A cam cocks this lever and lets it drop 1.8 times a second, so that a spring swings it through 20° and kicks a toy's legs with 0.2 N m at the start. It is fixed on a 6 mm hexagonal steel shaft, against a collar 9 mm across that ends 12.6 mm from the toy's mid-plane, and has room from 11.5 mm, where the gear case ends, up to 20.6 mm; from the shaft's axis (mm forward, up) the PA6 cam turns at (17, 8.9), 11.8 to 14.9 mm out, and must lift the lever as its radius grows from 5.1 to 10.65 mm. The spring, of 0.7 mm wire, pulls 11 N toward (24, 30.8) at 14.8 mm, a 12 mm rubber pad at (-13, 10.7) ends the kick with up to 80 N, above a plinth 12.8 mm out, and 100,000 levers a year are needed.

Three arms follow from the three loads. For 0.2 N m from 11 N the spring needs at least 18 mm, so its eye sits at 20 mm, thinned to 1.5 mm for the hook. The cam's 5.5 mm of lift over 20° asks for a 16 mm follower, with a nose of 1.2 mm radius. Cam and spring work against each other, so a web joins these two arms.

The stop arm meets the pad about 13.5 mm out. It is a wedge, 3.9 mm thick, that passes 0.3 mm above the plinth. At the hub's edge it is 7.5 mm deep: 80 N × 7.7 mm gives 17 MPa.

The hub is 11.6 mm across and ends at 20.4 mm. That gives it about 7.5 mm of grip on the hexagon, with 0.08 mm of interference, and a recess lets it pass over the collar until it seats.

Acetal slides well on the PA6 cam and stands repeated blows. Injection moulding forms all arms in one piece.

CAD program (CadQuery, mm):

```python
"""Lever. Three arms on a long hub, which is pressed on the rock shaft up to its collar: the cam's follower, the spring's eye and the stop."""

import math
import cadquery as cq

THIN = 1.5
DRAFT, PIN_DRAFT = 1, 0.6
HIP = (46.5, 35.4)
HIP_STUB_END = 20.6
ROCK_COLLAR_D = 9
ROCK_COLLAR = (11.6, 12.6)
HEX = 6
CAM_AT = (63.5, 44.3)
CASE_HALF = 11.5
PRESS = 0.08  # interference on the steel hexagon
CAM_FROM = 11.8
FOLLOWER_ARM, FOLLOWER_OPEN, NOSE_R, LEVER_TO, LEVER_HUB_D = 16, 38, 1.2, 15.5, 11.6
SPRING_ARM, SPRING_ARM_WAY, EYE_R, EYE_HOLE_D, ARM_W = 20, 100, 2.5, 1.8, 3.6
STOP_ARM, STOP_ARM_WAY, STOP_FACE, STOP_LEVELS = 13.5, 197, 4, (13.1, 17)  # its face runs this far off the hip, and strikes with 80 N if the feet are free


def polar(r, angle, at=(0, 0)):
    return at[0] + r * math.cos(math.radians(angle)), at[1] + r * math.sin(math.radians(angle))


def bearing(a, b):
    return math.degrees(math.atan2(b[1] - a[1], b[0] - a[0]))


def lean(height, draft=DRAFT):
    return abs(height) * math.tan(math.radians(draft))


def pin(at, tip, root, d, draft=PIN_DRAFT):
    """A boss or a cored hole along z: d across at its tip, wider by the draft at its root."""
    length = abs(root - tip)
    return cq.Workplane(obj=cq.Solid.makeCone(d / 2, d / 2 + lean(length, draft), length, cq.Vector(*at, tip), cq.Vector(0, 0, root - tip)))


FOLLOWER_WAY = bearing(HIP, CAM_AT) + FOLLOWER_OPEN


def hexagon(tip, root, across, draft=0):
    wide = across + 2 * lean(root - tip, draft)
    return cq.Workplane("XY", origin=(0, 0, root)).polygon(6, 2 * wide / math.sqrt(3)).extrude(tip - root, taper=draft)


def arm(a, b, wide, low, high):
    """A round-ended bar from a to b."""
    middle = ((a[0] + b[0]) / 2, (a[1] + b[1]) / 2, low)
    return cq.Workplane("XY", origin=middle).slot2D(math.dist(a, b) + wide, wide, bearing(a, b)).extrude(high - low)


knee, eye, hub_end = polar(FOLLOWER_ARM - 1.5, FOLLOWER_WAY + 15), polar(SPRING_ARM, SPRING_ARM_WAY), HIP_STUB_END - 0.2

lever = cq.Workplane("XY", origin=(0, 0, CAM_FROM)).circle(LEVER_HUB_D / 2).extrude(LEVER_TO - CAM_FROM)
for a, b, wide in (((0, 0), knee, ARM_W), (knee, polar(FOLLOWER_ARM, FOLLOWER_WAY), 2 * NOSE_R), ((0, 0), polar(SPRING_ARM - 3.5, SPRING_ARM_WAY), ARM_W)):
    lever = lever.union(arm(a, b, wide, CAM_FROM, LEVER_TO))
web = (
    cq.Workplane("XY", origin=(0, 0, CAM_FROM))
    .polyline([(0, 0), polar(FOLLOWER_ARM - 3, FOLLOWER_WAY + 15), polar(FOLLOWER_ARM - 2, SPRING_ARM_WAY)])
    .close()
    .extrude(LEVER_TO - CAM_FROM)
)
stop = (  # a wedge that passes over the case's plinth
    cq.Workplane("XY", origin=(0, 0, STOP_LEVELS[0]))
    .polyline([(0, -STOP_FACE), (STOP_ARM + 3, -STOP_FACE), (STOP_ARM + 3, ARM_W - STOP_FACE), (0, LEVER_HUB_D / 2 - 0.2)])
    .close()
    .extrude(STOP_LEVELS[1] - STOP_LEVELS[0])
    .edges("|Z and >X")
    .fillet(1)
    .rotate((0, 0, 0), (0, 0, 1), STOP_ARM_WAY)
)
# the eye is thin enough for the spring's hook
spring_eye = arm(polar(SPRING_ARM - 5, SPRING_ARM_WAY), eye, 2 * EYE_R, LEVER_TO - THIN, LEVER_TO).cut(
    cq.Workplane("XY", origin=(*eye, LEVER_TO - THIN)).circle(EYE_HOLE_D / 2).extrude(THIN)
)
hub = pin((0, 0), hub_end, LEVER_TO, LEVER_HUB_D - 2 * lean(hub_end - LEVER_TO, PIN_DRAFT))

result = (
    lever.union(web)
    .union(stop)
    .union(spring_eye)
    .union(hub)
    .cut(hexagon(CASE_HALF, HIP_STUB_END, HEX - PRESS))
    .cut(hexagon(ROCK_COLLAR[1] + 0.3, CAM_FROM + 0.5, HEX - PRESS, 30))
    .cut(pin((0, 0), ROCK_COLLAR[1], CASE_HALF, ROCK_COLLAR_D + 0.3))
)
```
